- Front of a bench incubator; carries its hot inner box and both doors. 1,500 a year.
- Datum: centre of front face, x right, y up, mm.
- Box mouth 560 × 600, R70, centre (0, 50). Its gasket clips over an edge 8 outside the mouth. Box studs, M4: (±300, 50 and 50 ± 190), (0 and ±190, 50 ± 320).
- Door strikers, M5: (−318 ± 8.5, 405 and −387).
- Outer hinge leaves, 38 high and 2.5 thick, enter at x 336.5 to 339, y ±385, and lie behind; their pins are at x 342. Door 20 kg; 90 N sideways per hinge.
- Glass hinges, M4: (320.5, 195 ± 20 and −95 ± 20).
- Glass catch: M4 (−314, 20); hook 13 wide and 7 high enters at (−314, 118.5), then slides up 3.
- Cable guide: screws (266.5, −320.5), (286, −338.5); spigot 34 × 33 at (312.5, −329.5).
- Base and hood: M5 (±160, −414 and 415); flush M3 (±312, same heights).
- Hood is 678 wide inside.

Nearly everything here is a hole in one plane, so the frame is a single laser-cut sheet of DC01 steel, 1.5 mm thick, bent and powder-coated.

The opening is 576 × 616 mm with R78 corners, 8 mm outside the mouth all round, where the gasket clips on. That leaves uprights only 50.5 mm wide. A 20 mm flange bent back along each side stiffens them against the pull of hinges and strikers.

The frame is 677 mm wide over these flanges, 1 mm less than the hood's inside width. At the full 678 mm the hood would jam or scrape, as powder coat adds about 0.15 mm; now about 0.4 mm stays free on each side of the coated frame. Between the flanges there is 674 mm before coating, just the width of the front insulation mat that lies there, so the mat's designer is asked to cut it to 673 mm.

Strikers, glass hinges and catch are screwed on from the front, but 1.5 mm of steel holds too little thread. Their holes are sized for self-clinching nuts: 6.4 mm for M5 and 5.4 mm for M4. The box studs press into 4 mm holes.

Each outer hinge leaf passes through a notch 39 mm high, cut through edge and flange, so the leaf can lie flat on the back and spread its load. The corner holes are countersunk for flush heads.

The model, in FreeCAD:

```python
"""Front frame, from the centre of its front face: x runs left as seen from the front, y up, z back."""

import FreeCAD as App
import Part
from FreeCAD import Vector

WIDTH, HEIGHT, FOOT_H = 680, 850, 24
THIN, THICK = 1, 1.5  # sheet gauges
MID = FOOT_H + HEIGHT / 2
FLANGE = 20
HOOD_PLAY = 1  # the frame is this much narrower than the hood's inside, for powder coat and bending
DOME_X, DOME_ZS = 160, (35, 864)
CORNER_X, CORNER_HEAD = 312, 5.5  # flush screws in the frame's corners
CLINCH = {3: (4.2, 6.3, 1.5), 4: (5.4, 7.9, 2), 5: (6.4, 8.7, 2)}  # self-clinching nuts by thread: shank, body, height
ROOM_W, ROOM_H, ROOM_R, ROOM_Z = 560, 600, 70, 499
STUD_OUT = 20
SEAL_WEB = 8
PIVOT_X = 310
PIVOT_PITCH = 290
EYE_SCREW_X = 10.5
EYE_SCREW_PITCH = 40
BRACKET_X, BRACKET_W, BRACKET_SCREW, BRACKET_HOOK = -314, 13, -30, 70
HINGE_X = 342
HINGE_Y = -14.5
HINGE_PITCH = 770
HINGE_H = 38
GUIDE_X = 257
GUIDE_Z = 119.5
GUIDE_H = 34
GUIDE_BOSSES, WELL, WELL_LIP = [(9.5, 9), (29, -9)], (40, 71), 1.5  # the cable guide's screws; its well from end to end and the lip round it, which together make the spigot
STRIKER_X = -318
ROLLER_OUT = 396
ROLLER_DROP = 6

# Places as (x, z) on the machine's front: x right from its middle, z up from the floor
EYES = [(PIVOT_X, ROOM_Z + s * PIVOT_PITCH / 2) for s in (-1, 1)]
HINGES = [(HINGE_X, MID + s * HINGE_PITCH / 2) for s in (-1, 1)]
STRIKERS = [(STRIKER_X, MID + s * ROLLER_OUT + ROLLER_DROP) for s in (-1, 1)]
DOME_SCREWS = [(x, z) for z in DOME_ZS for x in (-DOME_X, DOME_X)]
STRIKER_HOLES = [(x, 3) for x in (-8.5, 8.5)]
STRIKER_SCREWS = [(x + dx, z + dz) for x, z in STRIKERS for dx, dz in STRIKER_HOLES]
EYE_SCREWS = [(x + EYE_SCREW_X, z + s * EYE_SCREW_PITCH / 2) for x, z in EYES for s in (-1, 1)]
BRACKET_SCREW_AT = (BRACKET_X, ROOM_Z + BRACKET_SCREW)
GUIDE_SCREWS = [(GUIDE_X + x, GUIDE_Z + z) for x, z in GUIDE_BOSSES]
CORNER_SCREWS = [(x, z) for z in DOME_ZS for x in (-CORNER_X, CORNER_X)]
FLANGE_STUDS = [(s * x, ROOM_Z + s * z) for along in (-190, 0, 190) for s in (-1, 1)
                for x, z in ((ROOM_W / 2 + STUD_OUT, along), (along, ROOM_H / 2 + STUD_OUT))]

CLINCHED = {4: EYE_SCREWS + [BRACKET_SCREW_AT], 5: STRIKER_SCREWS}


def seen_from_rear(place, y=0):
    """A place on the machine's front, in the frame's own axes."""
    x, z = place
    return Vector(-x, z - MID, y)


def block(w, h, z0, z1, centre=Vector(0, 0, 0)):
    """A box centred on a point in x and y, from z0 to z1 above it."""
    return Part.makeBox(w, h, z1 - z0, centre + Vector(-w / 2, -h / 2, z0))


def pierce(places, d, reach=5):
    """Holes in the frame at these places."""
    return [Part.makeCylinder(d / 2, 2 * reach, seen_from_rear(p, -reach)) for p in places]


def trough(w, h, z0, z1, r):
    """A block with its two long bottom edges rounded."""
    body = block(w, h, z0, z1)
    edges = [e for e in body.Edges
             if abs(e.CenterOfMass.z - z0) < 1e-6 and abs(abs(e.CenterOfMass.x) - w / 2) < 1e-6]
    return body.makeFillet(r, edges)


def tray(w, h, t, flange):
    """A sheet on z = 0 with flanges of this height at its low and high x edges."""
    outside = trough(w, h, 0, flange, 2 * t)
    inside = trough(w - 2 * t, h + 10, t, flange + 10, t)
    return outside.cut(inside)


frame = tray(WIDTH - 2 * THIN - HOOD_PLAY, HEIGHT - 4 * THIN, THICK, FLANGE)

window = block(ROOM_W + 2 * SEAL_WEB, ROOM_H + 2 * SEAL_WEB, -5, 5, seen_from_rear((0, ROOM_Z)))
corners = [e for e in window.Edges if abs(e.CenterOfMass.z) < 1e-6]
cuts = [window.makeFillet(ROOM_R + SEAL_WEB, corners)]

for thread, places in CLINCHED.items():
    cuts += pierce(places, CLINCH[thread][0])
for places, d in ((DOME_SCREWS, 6), (FLANGE_STUDS + GUIDE_SCREWS, 4), (CORNER_SCREWS, 3.4)):
    cuts += pierce(places, d)
for place in CORNER_SCREWS:
    cuts.append(Part.makeCone(CORNER_HEAD / 2, 0, CORNER_HEAD / 2, seen_from_rear(place)))

for place, w, h in (((GUIDE_X + sum(WELL) / 2, GUIDE_Z), WELL[1] - WELL[0] + 2 * WELL_LIP + 0.5, GUIDE_H - 0.5),
                    ((BRACKET_X, ROOM_Z + BRACKET_HOOK - 1.5), BRACKET_W + 0.4, 7.4)):
    cuts.append(block(w, h, -3, 3, seen_from_rear(place)))
for place in HINGES:
    cuts.append(block(17, HINGE_H + 1, -40, 40, seen_from_rear(place, HINGE_Y)))

result = frame.cut(cuts)
Part.show(result)
```
